Right-hand track for a switchboard drawer on rollers; seven per cabinet, 5,600 a year, indoors.

- Datum: x from the frame's left side, y from its front, z from the compartment's level line.
- Shelf below: top at z = 5, right edge at x = 574.8.
- Front post: rear face at y = 50, from x = 575 to 600, with a screw hole at x = 587.5, z = 25. A rear post starts at y = 400.
- Drawer: side at x = 560, free to shift 0.7; underside at z = 10. Its two 30 mm rollers have treads from x = 563 to 572.8 and stand at y = 125 and 365 when home.
- A plastic glide, 12 x 40, sits at x = 551, y = 26. Its two 3.8 pegs, 10 either side of its middle, go down through the shelf.
- Allow 30 kg for the drawer. Drawn out 248.5, it tips and lifts this side's rear roller with about 90 N.

The track must carry the rollers, and hold the rear one down when the drawer hangs out. A channel folded from 1.5 galvanised sheet does both. It is laser-cut and bent, needs no paint, and is spot-welded to the shelf.

Inside, it is 30.6 high, which gives a 30 roller 0.6 of play. The top lip ends at x = 562, so it covers the whole tread and stays 2 from the drawer, or 1.3 after a side shift. The lifting roller bears about 6 from the web. Spread over 30 of lip, that is 90 x 6/(30 x 1.5²/6) = 48 MPa.

The foot is 30 wide, so that it also carries the glide, whose pegs pass through two 4 mm holes. It runs forward to y = 3, past the start of the lip at 54.5, and so gives the rollers a level track almost to the shelf's edge. A tab 20 high turns out behind the front post and takes one screw.

CAD program (OpenSCAD, mm):

```openscad
// Right guide.

$fn = 96;

BAY = 600;  // width of the drawer bay
SHEET = 1.5;
WEB = 50;
FLANGE = 25;
PITCH = 25;
HOLE_LINE = FLANGE / 2;
MID_Y = 400;  // front face of the middle uprights
FRAME_CLEAR = 6.6;  // tapping screw 6.3
SLIP = 0.2;
TRAY_LEFT = 40;
SHELF_Z = 5;
GUIDE_FOOT = 30;
GUIDE_HOLE = 3;
GUIDE_HOLE_Y = 280;
GUIDE_FRONT = WEB + 3 * SHEET;
GUIDE_LIP = TRAY_LEFT - 2;
GUIDE_PLAY = 0.6;
GUIDE_TAB_END = 4;
GUIDE_TAB_HIGH = 20;
TRACK_FRONT = 2 * SHEET;  // the guide's foot runs on to the shelf's front edge
GLIDE_AT = [49, 26];
GLIDE_PEGS = [-10, 10];
ROLLER = 30;
ROLLER_Z = SHELF_Z + SHEET + ROLLER / 2;
RAMP_PEG = 3.8;
eps = 0.01;

function left(v) = [-v.y, v.x] / norm(v);

// One face of a bent sheet, inset from the path. radius is that of the outer face.
function face(path, inset, radius, steps = $fn / 4) =
    let (last = len(path) - 1)
    [
        path[0] + inset * left(path[1] - path[0]),
        for (i = [1 : last - 1])
            let (
                a = left(path[i] - path[i - 1]),
                b = left(path[i + 1] - path[i]),
                centre = path[i] + radius * (a + b) / (1 + a * b),
                start = atan2(-a.y, -a.x),
                turn = acos(a * b)
            )
            for (k = [0 : steps])
                let (angle = start + turn * k / steps)
                centre + (radius - inset) * [cos(angle), sin(angle)],
        path[last] + inset * left(path[last] - path[last - 1])
    ];

// The section of a bent sheet. path follows the outer face from corner to corner,
// with the metal on its left, and every bend turns left.
module folded(path, thick) {
    near = face(path, 0, 2 * thick);
    far = face(path, thick, 2 * thick);
    polygon(concat(near, [for (i = [len(far) - 1 : -1 : 0]) far[i]]));
}

// The rollers' channel. It is spot-welded to the shelf, and its tab is screwed to the front upright.
module left_guide() {
    top = SHELF_Z + 2 * SHEET + ROLLER + GUIDE_PLAY;

    difference() {
        union() {
            // channel
            translate([0, MID_Y, 0])
                rotate([90, 0, 0])
                    linear_extrude(MID_Y - GUIDE_FRONT)
                        folded([[GUIDE_LIP, top], [FLANGE, top], [FLANGE, SHELF_Z], [FLANGE + GUIDE_FOOT, SHELF_Z]], SHEET);

            // tab
            translate([0, 0, PITCH - GUIDE_TAB_HIGH / 2])
                linear_extrude(GUIDE_TAB_HIGH)
                    folded([[GUIDE_TAB_END, WEB], [FLANGE + SHEET, WEB], [FLANGE + SHEET, GUIDE_FRONT + SHEET]], SHEET);

            // foot, run on to the front and lapped into the channel
            translate([FLANGE + 2.5 * SHEET, TRACK_FRONT, SHELF_Z])
                cube([GUIDE_FOOT - 2.5 * SHEET, GUIDE_FRONT + SHEET - TRACK_FRONT, SHEET]);
        }

        // glide pegs
        for (y = GLIDE_PEGS)
            translate([GLIDE_AT.x, GLIDE_AT.y + y, SHELF_Z - eps])
                cylinder(d = RAMP_PEG + SLIP, h = SHEET + 2 * eps);

        // screw to the front upright
        translate([HOLE_LINE, WEB + SHEET + eps, PITCH])
            rotate([90, 0, 0])
                cylinder(d = FRAME_CLEAR, h = SHEET + 2 * eps);

        // hole in the channel's web
        translate([FLANGE - eps, GUIDE_HOLE_Y, ROLLER_Z])
            rotate([0, 90, 0])
                cylinder(d = GUIDE_HOLE, h = SHEET + 2 * eps);
    }
}

translate([BAY, 0, 0])
    mirror([1, 0, 0])
        left_guide();
```
